Gripping end of an artificial hand's middle finger. Origin on the finger's last joint; z to the tip, x to the gripping side (mm).

- It covers a nylon core. Core section, as x range and half width: z 12.5, -2.7 to 11.2, 6.3; z 22.5, 2.3 to 15.5, 6.0; z 34.5, 11.4 to 20.5, 5.1. The core ends at z 44.1, x 20.
- It butts on the core's collar at z 13.5 and should run flush with it: x -4.5 to 13.8, half width 8.3.
- The finger should end between z 46 and 53.
- Grip: up to 23 N on the pad, on smooth and rough things.
- Use: outdoors, -20 to 40 °C, with knocks on the end.
- Volume: 200 a year.

Grip needs a soft, high-friction surface, while the core gives the stiffness. So this is a rubber cap of fairly even wall, about 2 to 2.7 mm round most of the core. That cushions the pad without letting it roll under 23 N. At the end, where the finger gets knocked, the wall grows to 3.6 mm, and the tip finishes at z 47.7.

It is pressed in a mould. Two hundred a year suits a small hand-loaded tool. The cavity follows the core, which leans forward about 25° and narrows all the way to its tip, so the mould's core pulls out along that line. The cap goes onto the finger the same way and is bonded there.

The open end is cut square at z 13.5 and has the collar's outline, so the joint is flush. A shallow 0.3 mm groove runs along the finger, with a crease of the same size under the pad.

The model, in CadQuery:

```python
"""Long fingertip."""

import math
import cadquery as cq

BAND = (9.7, 13.5)
TIP_ROWS = [(-1, -7.45, 7, 8.3, 3, 2.8), (5, -7.3, 9.5, 8.3, 2.8, 2.8), (BAND[1], -4.5, 13.8, 8.3, 2.7, 2.8), (17, -3.1, 15.6, 8.2, 2.7, 2.8), (21, -0.9, 17.5, 8, 2.6, 2.7), (26, 2.7, 19.6, 7.7, 2.6, 2.6), (29, 5.6, 20.9, 7.5, 2.6, 2.6),
            (31, 8.1, 21.8, 7.4, 2.6, 2.6), (34, 9.9, 23.1, 7.2, 2.6, 2.5), (37, 11.8, 23.7, 6.7, 2.5, 2.4), (39.5, 13.6, 23.2, 5.7, 2.4, 2.3), (41.2, 15.5, 21.9, 4, 2.3, 2.2), (42, 17.8, 20, 1.5, 2, 2)]
TIP_CORE_ROWS = [(BAND[1] - 1, -2.7, 11.2, 6.3, 2.7, 2.8), (21, 1.8, 15, 6, 2.6, 2.7), (31, 10.3, 19.4, 5.1, 2.5, 2.5), (36, 13.9, 20.9, 4.3, 2.3, 2.3), (38.3, 16, 20.2, 2.6, 2, 2), (39, 17.7, 19.1, 0.9, 2, 2)]
TIP_SEAM = [(8.5, 12.5), (11.2, 19.2), (13, 22.3), (15.6, 29.2), (17.8, 34.6), (19.8, 39.1), (22.5, 44)]
TIP_CREASE = [(13, 22.3), (15.4, 20.1), (21, 19.6)]
TIP_STRETCH = {"standard": 1, "long": 1.2, "short": 0.77}
GROOVE = 0.3


def strip(points, width):
    """The corners of a narrow band along a line of points."""
    return [(u - width / 2, v - width / 4) for u, v in points] + [(u + width / 2, v + width / 4) for u, v in points[::-1]]


def across(profile, y0, y1):
    """Extrudes an (x, z) profile from y0 to y1."""
    return cq.Workplane("XZ", origin=(0, y1, 0)).polyline(profile).close().extrude(y1 - y0)


def running(steps):
    """The distance covered before each step and after the last."""
    run = [0]
    for step in steps:
        run.append(run[-1] + step)
    return run


def even(rows, count):
    """Rows at even steps, on curves that pass through the given ones and never overshoot them."""
    steps = [math.hypot(b[0] - a[0], max(abs(v - u) for u, v in zip(a[1:4], b[1:4]))) for a, b in zip(rows, rows[1:])]
    rates = [[(v - u) / h for u, v in zip(a, b)] for a, b, h in zip(rows, rows[1:], steps)]
    slopes = [rates[0], *([2 * p * q / (p + q) if p * q > 0 else 0 for p, q in zip(a, b)] for a, b in zip(rates, rates[1:])), rates[-1]]
    run, out = running(steps), []
    for s in (run[-1] * i / (count - 1) for i in range(count)):
        k = min(sum(r <= s for r in run), len(steps)) - 1
        t, h = (s - run[k]) / steps[k], steps[k]
        out.append([(1 + 2 * t) * (1 - t) ** 2 * a + t * (1 - t) ** 2 * h * p + t * t * (3 - 2 * t) * b + t * t * (t - 1) * h * q for a, b, p, q in zip(rows[k], rows[k + 1], slopes[k], slopes[k + 1])])
    return out


def half_section(fine, z, way, count):
    """A spline at height z through points spaced evenly along a fine line, leaving and returning along x."""
    run = running(math.dist(a, b) for a, b in zip(fine, fine[1:]))
    points = []
    for s in (run[-1] * k / count for k in range(1, count)):
        i = sum(r <= s for r in run) - 1
        points.append(tuple(a + (b - a) * (s - run[i]) / (run[i + 1] - run[i]) for a, b in zip(fine[i], fine[i + 1])))
    ways = [cq.Vector(w * run[-1] / count, 0, 0) for w in (way, -way)]
    return cq.Edge.makeSpline([cq.Vector(*p, z) for p in (fine[0], *points, fine[-1])], tangents=ways, parameters=list(range(count + 1)), scale=False)


def bow(middle, crown, y0, y1, fullness):
    """Half a superellipse from y0 to y1 that rises from x = middle to x = crown."""
    turns = [k * math.pi / 300 for k in range(1, 300)]
    inner = [(middle + (crown - middle) * math.sin(t) ** (2 / fullness), (y0 + y1) / 2 + (y0 - y1) / 2 * math.copysign(abs(math.cos(t)) ** (2 / fullness), math.cos(t))) for t in turns]
    return [(middle, y0), *inner, (middle, y1)]


def limb(rows, count=20):
    """A smooth solid along z through rows of z, least x, greatest x, half width and the fullness of both sides."""
    sections = [
        cq.Wire.assembleEdges([half_section(bow((x0 + x1) / 2, x1, -half, half, n1), z, 1, 12), half_section(bow((x0 + x1) / 2, x0, half, -half, n0), z, -1, 12)])
        for z, x0, x1, half, n0, n1 in even(rows, count)
    ]
    return cq.Workplane(obj=cq.Solid.makeLoft(sections))


def slimmer(rows, wall):
    return [(z, x0 + wall, x1 - wall, half - wall, *fullness) for z, x0, x1, half, *fullness in rows]


def stretched(points, size):
    """Fingertip points (x, z), lengthened or shortened above the band."""
    more = TIP_STRETCH[size] - 1
    return [(x + 0.3 * more * max(z - BAND[1], 0), z + more * max(z - BAND[1], 0)) for x, z in points]


def tip_rows(rows, size):
    return [(z, x0, x1, *row[3:]) for row in rows for (x0, z), (x1, _) in [stretched([(row[1], row[0]), (row[2], row[0])], size)]]


def tip_skin(size):
    """The outside of a fingertip, with the seam along it and the crease under its pad."""
    under = [(z - GROOVE * (z > 38), *rest) for z, *rest in slimmer(TIP_ROWS, GROOVE)]
    crease = [(x, z + dz) for dz, line in ((GROOVE / 2, TIP_CREASE), (-GROOVE / 2, TIP_CREASE[::-1])) for x, z in stretched(line, size)]
    seams = (
        across(strip(stretched(TIP_SEAM, size), GROOVE), -10, 10)
        .union(across(crease, -10, 10))
        .cut(limb(tip_rows(under, size), 26))
    )
    below = cq.Workplane("XY", origin=(5, 0, -2)).rect(50, 24).extrude(BAND[1] + 2)
    return limb(tip_rows(TIP_ROWS, size), 26).cut(below).cut(seams)


size = "long"

result = tip_skin(size).cut(limb(tip_rows(TIP_CORE_ROWS, size), 14))
```
